A moving coil under a bonding lever adds force while the wire is welded. This part joins the coil to the lever. Heights are measured down from the lever's underside, on the coil's vertical axis.

- Lever: 12 mm thick there, with a 3.4 mm hole for an M3 x 20 screw from above.
- Coil: a self-supporting winding, 22 mm inside, 26 mm outside, 12 mm long. Its top lies at 16 mm.
- Magnet: the coil dips into a ring gap between a 20 mm pole, whose top is at 16 mm, and a 28 mm bore, whose rim is at 14 mm.
- The lever lifts the coil 3.8 mm and lowers it 1.3 mm.
- Force 3.4 N, with 5 W of coil heat for 0.2 s at a time.
- Every gram counts, since the lever must land softly.
- 200 a year.

All the neighbours are round and share one axis, so the former is turned in one piece from aluminium bar, then anodised. Aluminium is light and takes up the coil's short bursts of heat.

It is an upturned cup on a neck. The skirt has the coil's own section, 22 by 26 mm, so it enters the magnet's gap with the same 1 mm each side. The coil is glued to its end: 3.4 N on 151 mm² is only 0.02 MPa.

The roof's underside lies 8 mm down. That is 8 mm above the pole, so the 1.3 mm of downward travel is safe. Above the roof a cone narrows to a 10 mm neck, which saves weight. The M3 screw passes 12 mm of lever and finds 8 mm of thread. The former weighs about 8 g.

CAD program (OpenSCAD, mm):

```openscad
// Coil former.

$fn = 96;

bore = 3;

// Outer profile of [diameter, z]
profile = [[22, -8], [22, -16], [26, -16], [26, -6], [10, -4], [10, 0]];

// Revolves an outer profile of [diameter, z] about z, closed along the bore.
module turn(profile, bore) {
    corners = concat(
        [for (p = profile) [p[0] / 2, p[1]]],
        [[bore / 2, profile[len(profile) - 1][1]], [bore / 2, profile[0][1]]]
    );
    rotate_extrude()
        polygon(corners);
}

turn(profile, bore);
```
